Water jets must not get past either joint of a servo's metal case, and this seal does that job in both, so 40,000 are needed a year. It lies in a step round the end of the case, 0.68 mm deep. The step's outer edge is 39.5 × 19.5 mm with 2.25 mm corners, its inner edge 38.1 × 18.1 mm with 1.55 mm corners, both centred on the case. A flat aluminium cover closes down until metal meets metal. In the lower joint a cable notch, 5.4 mm wide and 3.6 mm high, breaks the step at one end of the case. A rubber strain relief, 3.9 mm high before it is squeezed in, fills the notch and carries the step across at the same size. The case warms to about 70 °C, and the joint is opened for repairs and closed again with the same seal.

Because the metal faces stop the cover, the cord's height alone sets the squeeze: 0.85 mm in a 0.68 mm step gives 20%. Only over the strain relief is it less, as the step's floor is rubber there and gives. Above the step the relief is 3.22 mm high when free, and with the 0.85 mm cord it must go into 3.6 mm. If both are equally stiff, each is squeezed about 12%. That still presses the cord on the cover, but it is the weakest place in the seal.

Rubber keeps its volume, so the squeezed cord needs somewhere to go. The step is 0.7 mm wide and the cord 0.55 mm. Its section of 0.42 mm² fills 89% of the 0.48 mm² available. Rounded edges of 0.225 mm help it settle.

The loop follows the middle of the step, 38.8 × 18.8 mm with 1.9 mm corners. I mould it in silicone, which stands the heat and recovers after opening. A pressed loop has no glued joint to leak, and the mould parts at the middle of the cord.

CAD program (OpenSCAD, mm):

```openscad
// Case gasket.

$fn = 96;

LENGTH = 40.5;
WIDTH = 20.5;
SCREW_Y = 7.5;
NEST_WALL = 1.2;
NEST_R = WIDTH / 2 - SCREW_Y - NEST_WALL;
RIM = 0.5;
CORD_W = 0.55;
CORD_H = 0.85;

// Points of a centred rectangle with rounded corners, counter-clockwise.
function rounded_rectangle(length, width, r) = [
    for (corner = [[1, 1, 0], [-1, 1, 90], [-1, -1, 180], [1, -1, 270]])
        for (i = [0 : $fn / 4])
            let (a = corner[2] + i * 360 / $fn)
                [corner[0] * (length / 2 - r) + r * cos(a),
                 corner[1] * (width / 2 - r) + r * sin(a)]
];

// The plan of a recess inside the case whose corners are centred on the screws.
function case_outline(inset) =
    rounded_rectangle(LENGTH - 2 * inset, WIDTH - 2 * inset, NEST_R + NEST_WALL - inset);

// A closed cord along the case outline; each point of its section traces one loop.
module gasket() {
    inset = (RIM + NEST_WALL) / 2;
    section = rounded_rectangle(CORD_W, CORD_H, CORD_W / 2 - 0.05);
    m = len(section);
    n = len(case_outline(inset));

    polyhedron(
        points = [
            for (s = section)
                for (p = case_outline(inset - s[0]))
                    [p[0], p[1], s[1]]
        ],
        faces = [
            for (j = [0 : m - 1])
                for (i = [0 : n - 1])
                    let (j2 = (j + 1) % m, i2 = (i + 1) % n)
                        [j * n + i, j2 * n + i, j2 * n + i2, j * n + i2]
        ],
        convexity = 4
    );
}

gasket();
```
